Plugs and screws inside a robot's upper arm are reached through a round opening at the shoulder. We need its lid.
- Opening 72 mm across, in a flat seat 81.8 mm across that is sunk about 2 mm into the arm.
- Two M4 threads, 8.5 mm deep, opposite each other at 34.5 mm from the centre. They are in bosses 10 mm wide, level with the seat, that reach into the opening to 29.5 mm from the centre.
- A foam gasket on the seat, to be held at 1 mm; spacer sleeves 5.5 mm across and 3 mm long stand on the threads.
- People brush past: no screw head may stand proud, and the rim should be rounded.
- It must seal all round against splashes, though held at only two points.
- 400 a year, with little money for tooling.

With only two screws, the gasket tries to lift the rim midway between them. The lid therefore needs stiffness across the line of the screws. I mould it in PC-ABS as a 2 mm shell, 81 mm across and 6.5 mm high, with three ribs running in that direction.

Each screw sits in a notch 10 mm wide, open to the edge, with a 2 mm floor. Floor and squeezed gasket make 3 mm, the sleeve's length, so the screw clamps the sleeve and cannot crush the foam. An M4 head is 4 mm high and ends 0.5 mm below the top. The sleeve's hole is 5.7 mm.

The top edge has a 2.5 mm radius. Rim, notches and ribs all taper in the direction of opening, so a simple two-part mould without slides is enough.

The part in build123d (millimetres):

```python
"""Shoulder link cover."""

import math
from functools import cache
from build123d import *

SEAM = 0.5  # running gap between a joint ring and its link, and the seam of a rear cover
O_CORD = 1.5
CARRIER_FLANGE, CARRIER_FLOOR, CARRIER_WALL = 4, 3, 4
PLATE, PLATE_SPIGOT = 4, 1.5
BRAKE_T = 9.5
BRAKE_PILOT = 0.5
WAVE_ROOM = 2
SEAL_W = 3
LAND_UNDER = 0.2
ENCODER_HUB, ENCODER_GAP, READER_LIFT = 3.2, 0.6, 8
BRIDGE_T = 3.8
BRIDGE_SEAT = 3
OUTPUT_T, OUTPUT_SPIGOT = 4, 5
RIM_OUT = 2.5  # the gear's rim stands out of the housing and carries the joint ring
ROOT = 0.6  # inside corners of the mouldings
PCB = 1.6
LID_H, LID_WALL, LID_EDGE, LID_NOTCH, LID_INSET = 6.5, 2, 2.5, 10, 6
LID_SLEEVE = 5.5
LID_RIBS = 12


class Module:
    """Sizes of a dual-joint module. A drive's z runs toward its output, from the seat of the gear."""

    def __init__(self, **sizes):
        self.__dict__.update(sizes)
        self.sunk = self.rim - RIM_OUT  # the housing's end face
        self.link_face = self.sunk + self.ring + SEAM
        self.recess = self.length + OUTPUT_T - self.link_face
        self.carrier = self.motor + 2 * CARRIER_WALL
        self.stack_top = -CARRIER_FLOOR - 1 - self.winding
        self.rotor_top, self.rotor_end = self.stack_top + 0.5, self.stack_top - self.stack - 0.5
        self.plate_top = self.stack_top - self.stack - self.winding - 2
        self.carrier_end = self.plate_top - PLATE_SPIGOT
        self.plate_back = self.plate_top - PLATE
        self.rear_bearing = self.plate_back + BRAKE_PILOT + WAVE_ROOM
        self.brake_back = self.plate_back - BRAKE_T
        self.ring_stop = self.brake_back - 0.5  # the shaft's shoulder for its encoder ring
        self.shaft_end = self.ring_stop - ENCODER_HUB
        self.reader = self.brake_back - READER_LIFT
        self.tube_stop = self.reader + ENCODER_GAP + ENCODER_HUB  # the tube's shoulder for its encoder ring
        self.bridge_floor = self.reader - PCB
        self.bridge_back = self.bridge_floor - BRIDGE_T
        self.tube_end = self.bridge_floor - BRIDGE_SEAT - 0.2
        self.tube_bearing_d = self.tube + 6
        self.encoder = self.tube_bearing_d + 17
        self.seal_z = self.bearing_w - CARRIER_FLOOR + 0.5
        self.land, self.clip, self.square = self.journal - LAND_UNDER, self.journal - 1, self.neck + 0.2
        self.cam_0, self.cam_1 = self.length - 16, self.length - 8
        self.flange_low, self.flange_top = self.length - OUTPUT_SPIGOT, self.length + OUTPUT_T
        self.flange_floor = self.flange_low + SEAL_W
        self.shaft_tip = self.flange_floor - 0.5
        self.gear_recess = self.pilot + 2
        self.face_ring, self.spigot_ring_z = self.gear_recess + 3, self.length - OUTPUT_SPIGOT / 2  # the O-rings that shut the gear's grease in
        self.spigot_ring = self.flex + 1 - 2 * O_CORD
        self.gear_tap = self.gear_screw - self.rim - CARRIER_FLANGE + 1
        self.lead_r = (self.motor + self.gap_d) / 4


SHOULDER = Module(name="Shoulder", r=47.5, pitch=68.5, roll=113.5, ring=10, belly=48.6, back=79, back_r=40.5, blend=18, seam=42, slant=34,
                  lid=81, lid_x=141,
                  size="20 high-torque", gear=90, rim=20.5, length=33.5, pilot=70, flex=50, gear_pcd=84, gear_n=12, gear_screw=30, link_pcd=62, link_n=16, link_m=3,
                  motor=70, stack=14, winding=5, gap_d=51, rotor_bore=40, journal=25, bearing="6805", bearing_d=37, bearing_w=7, race=28.8, ball=3.5, seal_d=32,
                  wave_w=3, wave_t=0.75, preload=170, neck=22, bore=19, clip_t=1.2, groove=22.9, tube=15, tube_body=16, tube_bearing="6702", brake=64, post=50,
                  rated=52, average=64, peak=95, speed=180, motor_nm=1, amps=9.2, brake_nm=1.4, gear_g=(440, 310, 60), motor_g=(171, 70, 98), brake_g=190, wave_g=1.9)
UP = (Align.CENTER, Align.CENTER, Align.MIN)


def circle_of(pcd, count, start=0.0):
    turns = [math.radians(start + 360 * k / count) for k in range(count)]
    return [(pcd / 2 * math.cos(t), pcd / 2 * math.sin(t)) for t in turns]


def lid_holes(m):
    return circle_of(m.lid - 2 * LID_INSET, 2, 90)


@cache
def lid_body(m, wall=0.0):
    with BuildPart() as body:
        Cone(m.lid / 2 - wall, m.lid / 2 - wall - 0.3, LID_H - wall, align=UP)
        fillet(body.edges().sort_by(Axis.Z)[-1], max(LID_EDGE - wall, 0.8))
        with BuildSketch(Plane.XY.offset(LID_WALL - wall)):  # screw notches
            with PolarLocations(m.lid / 2 - LID_INSET + 10, 2, 90):
                SlotCenterToCenter(20, LID_NOTCH + 1.6 * wall)
        notches = extrude(amount=LID_H, taper=-2, mode=Mode.PRIVATE)
        for notch in notches.solids():
            add(notch.fillet(ROOT, notch.edges().group_by(Axis.Z)[0]) if not wall else notch, mode=Mode.SUBTRACT)
    return body.part


def lid_outside(m):
    with BuildPart() as outside:
        add(lid_body(m))
        with Locations(*lid_holes(m)):
            Hole(LID_SLEEVE / 2 + 0.1)
    return outside.part


def lid_room(m):
    """Three ribs keep the rim on its gasket between the two screws"""
    with BuildPart() as room:
        add(lid_body(m, LID_WALL))
        with BuildSketch(Plane.XY.offset(0.7)):
            with GridLocations(1, LID_RIBS, 1, 3):
                Rectangle(m.lid, 1.1)
        extrude(amount=LID_H, taper=-1, mode=Mode.SUBTRACT)
    return room.part


m = SHOULDER

with BuildPart() as cover:
    add(lid_outside(m))
    add(lid_room(m), mode=Mode.SUBTRACT)

result = cover.part
```
